The fixed side of a motor's starting switch needs a conductor that joins a silver contact to a push-on wire terminal. It lies flat on a moulded plate and is held by two 3 mm rivets, 14 mm apart. From the midpoint between them, the contact's 3 mm shank sits 3 mm towards the motor's shaft; the wire arrives parallel to the rivet line, and the plate is cut away for its 4.8 × 0.5 mm receptacle from 11.75 mm onward. An earthed screw head, 8 mm across, is centred 21.5 mm from the midpoint on the side away from the wire and 7.8 mm towards the shaft. The part carries 25 A for under a second at each start, in warm, dry air. We use 50,000 a year.

The receptacle fixes the thickness at 0.5 mm, so the whole part can be one flat blank, stamped and pierced in a single stroke. Brass C260 conducts well and is stiff enough for a push-on tab.

The tab is 4.8 mm wide and 7 mm long. Its section is 2.4 mm², so 25 A gives about 10 A/mm², acceptable for less than a second. It starts 11.75 mm from the midpoint, exactly where the plate is cut away. On a plain tab only friction would hold the wire against the motor's vibration. So the receptacle's dimple snaps into a 1.4 mm hole on the tab's centreline, 3.2 mm from the tip, pierced in the same stroke; the 1.7 mm² left beside it takes 25 A at about 15 A/mm², still acceptable for less than a second.

The body is 23.5 mm long and 11.75 mm wide. That leaves 3.2 mm of metal beyond the 3.1 mm rivet holes and 2.5 mm beside the contact's hole. Two rivets stop it turning when the wire is pushed on. The body's far end stays almost 6 mm from the earthed screw head.

The model, in build123d:

```python
"""Contact tag.

The origin is on the motor shaft's axis, in the plate's face; the midpoint between the rivets is at x = 45, y = 0, and the tab points to +y.
"""

from build123d import *

CONTACT_R = 42
CONTACT_SHANK = 3
TAG_T = 0.5
RIVET_R, RIVET_PITCH, RIVET_HOLE, FOOT_W, TAB_W, TAB_L = 45, 14, 3.1, 9.5, 4.8, 7  # IEC 61210 push-on tabs, 4.8 x 0.5
TAB_HOLE, TAB_HOLE_DEEP = 1.4, 3.2  # for the receptacle's dimple; its centre lies this deep from the tip
TAB_ROOT = (RIVET_PITCH + FOOT_W) / 2


def outline(corners):
    with BuildSketch() as sketch:
        Polygon(*[c[:2] for c in corners], align=None)
        for u, v, radius in [c for c in corners if len(c) == 3]:
            fillet(sketch.vertices().sort_by_distance((u, v, 0))[0], radius)
    return sketch.sketch


def rivet_places(side):
    return [(side * RIVET_R, v * RIVET_PITCH / 2) for v in (-1, 1)]


def terminal_foot(side, inner=RIVET_R - FOOT_W / 2):
    """The outline of the riveted foot, with its push-on tab."""
    outer, near, far, top = RIVET_R + FOOT_W / 2, RIVET_R - TAB_W / 2, RIVET_R + TAB_W / 2, TAB_ROOT + TAB_L
    corners = [(inner, -TAB_ROOT, 1), (outer, -TAB_ROOT, 1), (outer, TAB_ROOT, 1), (far, TAB_ROOT, 0.3), (far, top, 1), (near, top, 1), (near, TAB_ROOT, 0.3), (inner, TAB_ROOT, 1)]
    return outline([(side * u, v, radius) for u, v, radius in corners[::side]])


with BuildPart() as tag:
    extrude(terminal_foot(1, CONTACT_R - 4), TAG_T)
    with Locations(*rivet_places(1)):
        Hole(RIVET_HOLE / 2)
    with Locations((CONTACT_R, 0)):
        Hole(CONTACT_SHANK / 2)
    with Locations((RIVET_R, TAB_ROOT + TAB_L - TAB_HOLE_DEEP)):
        Hole(TAB_HOLE / 2)

result = tag.part
```
